This plate closes the right side of a circuit breaker's case and carries one end of its main shaft. Deck, walls and roof are mild steel. 500 a year.

Positions are (depth from the case's rear edge, height above the truck), in mm.

- Deck: top at height 86, depth 0 to 610. Roof: height 484.
- Rear wall: from (250, 86) to (295, 319), then upright to the roof.
- Shaft, 30 in diameter: (410, 170), pushed in from this side. Its bearing unit has two M12 bolts, 58.5 before and behind, and takes about 2.2 kN.
- Truck: M10 bolts from below, 24 inside the plate's outer face, at depths 30, 300 and 570.
- Front covers: M6 screws 40 inside that face, at heights 102, 145 and 171. The covers' back lies at depth 618.
- Barrier wing: M6 screws from outside at (418, 274) and (418, 444).
- Lifting: 280 kg on four hooks, two a side; two hooks may carry it all.

Five hundred a year don't pay for press tools, so the plate is cut by laser from 4 mm S235, which welds well to deck, walls and roof. Its outline follows those neighbours.

Two flanges are folded inward. The foot, 40 mm wide, lies on the truck and takes its three bolts. The front one, 55 mm wide, takes the covers. The holes for truck, covers and wing are pilots for weld nuts, 12.5 mm for M10 and 8 mm for M6, so nobody has to hold a nut inside the closed case.

The shaft's hole is 36 mm, which leaves 3 mm all round when the shaft is pushed through. The bearing's bolts press on the plate with 2200 / (2 × 12 × 4) = 23 MPa.

Two 30 mm holes take lifting hooks. If two hooks carry everything, each pulls 280 × 9.81 / 2 = 1370 N. The upper hole has 25 mm of steel above it: 1370 / (2 × 25 × 4) = 7 MPa in shear.

The model, in CadQuery:

```python
"""Right side plate.

x runs outward, with the plate's outer face at 420; y is the depth less 130, and z the height plus 146.
"""

import cadquery as cq

SIDES = (-1, 1)
CLEAR = {3: 3.4, 4: 4.5, 5: 5.5, 6: 6.6, 8: 9, 10: 11, 12: 13.5, 16: 17}  # clearance holes
CASE_X, CASE_T, HOOD_T = 420, 4, 3
CASE_IN = CASE_X - CASE_T
BACK_Y, CASE_Y = -130, 488
PAN_Z, DECK_Z, KINK_Z, ROOF_Z = 146, 232, 465, 630
SKIRT_Z, DECK_Y = PAN_Z + 2 * CASE_T, CASE_Y - 2 * CASE_T
WALL_Y = 165
SLOPE_Y = 120
TRUCK_BOLTS = [(396, y) for y in (-100, 170, 440)]
SIDE_FOOT_X, SIDE_FLANGE_X, LIFT_HOLE, LIFT_HOLES_AT = 380, 365, 30, ((200, 590), (-60, 190))
BARRIER_Y = 270
FLANGE_SCREW_Y = BARRIER_Y + 18
WING_SCREW_ZS = (420, 590)
PANEL_SCREW_X = 380
COVER_SCREW_Z = 317
APRON_SCREW_ZS = (248, 291)
MAIN_AT = (280, 316)
UNIT_BOLT_R = 58.5
SHAFT_HOLE = 36
UNIT_BOLTS_AT = [(MAIN_AT[0] + s * UNIT_BOLT_R, MAIN_AT[1]) for s in SIDES]

WELD_NUT_PILOT = {5: 7, 6: 8, 10: 12.5}

middle, front, foot = CASE_X - CASE_T / 2, CASE_Y - CASE_T, PAN_Z + CASE_T
nearest = cq.selectors.NearestToPointSelector

# upright sheet with its holes
plate = (
    cq.Workplane("YZ", origin=(CASE_IN, 0, 0))
    .polyline([
        (BACK_Y, SKIRT_Z), (DECK_Y, SKIRT_Z), (DECK_Y, ROOF_Z), (WALL_Y, ROOF_Z),
        (WALL_Y, KINK_Z), (SLOPE_Y, DECK_Z), (BACK_Y, DECK_Z),
    ])
    .close()
    .pushPoints([MAIN_AT]).circle(SHAFT_HOLE / 2)
    .pushPoints(UNIT_BOLTS_AT).circle(CLEAR[12] / 2)
    .pushPoints(LIFT_HOLES_AT).circle(LIFT_HOLE / 2)
    .pushPoints([(FLANGE_SCREW_Y, z) for z in WING_SCREW_ZS]).circle(WELD_NUT_PILOT[6] / 2)
    .extrude(CASE_T)
    .edges(nearest((middle, WALL_Y, ROOF_Z))).fillet(2 * HOOD_T)
    .edges(nearest((middle, BACK_Y, DECK_Z))).fillet(2 * CASE_T)
)

# foot, bent inwards along the bottom
side_foot = (
    cq.Workplane("XZ", origin=(0, BACK_Y, 0))
    .polyline([
        (CASE_X, SKIRT_Z + 5), (CASE_IN, SKIRT_Z + 5), (CASE_IN, foot),
        (SIDE_FOOT_X, foot), (SIDE_FOOT_X, PAN_Z), (CASE_X, PAN_Z),
    ])
    .close()
    .extrude(-(DECK_Y - BACK_Y))
    .edges(nearest((CASE_IN, (BACK_Y + DECK_Y) / 2, foot))).fillet(CASE_T)
    .edges(nearest((CASE_X, (BACK_Y + DECK_Y) / 2, PAN_Z))).fillet(2 * CASE_T)
)
truck_holes = (
    cq.Workplane("XY", origin=(0, 0, PAN_Z))
    .pushPoints(TRUCK_BOLTS)
    .circle(WELD_NUT_PILOT[10] / 2)
    .extrude(SKIRT_Z - PAN_Z)
)

# flange, bent inwards along the front
flange_z = (DECK_Z + 4, ROOF_Z - 6)
side_flange = (
    cq.Workplane("XY", origin=(0, 0, flange_z[0]))
    .polyline([
        (CASE_X, DECK_Y - 5), (CASE_IN, DECK_Y - 5), (CASE_IN, front),
        (SIDE_FLANGE_X, front), (SIDE_FLANGE_X, CASE_Y), (CASE_X, CASE_Y),
    ])
    .close()
    .extrude(flange_z[1] - flange_z[0])
    .edges(nearest((CASE_IN, front, sum(flange_z) / 2))).fillet(CASE_T)
    .edges(nearest((CASE_X, CASE_Y, sum(flange_z) / 2))).fillet(2 * CASE_T)
)
panel_holes = (
    cq.Workplane("XZ", origin=(0, DECK_Y, 0))
    .pushPoints([(PANEL_SCREW_X, z) for z in (COVER_SCREW_Z, *APRON_SCREW_ZS)])
    .circle(WELD_NUT_PILOT[6] / 2)
    .extrude(-(CASE_Y - DECK_Y))
)

result = plate.union(side_foot.cut(truck_holes)).union(side_flange.cut(panel_holes))
```
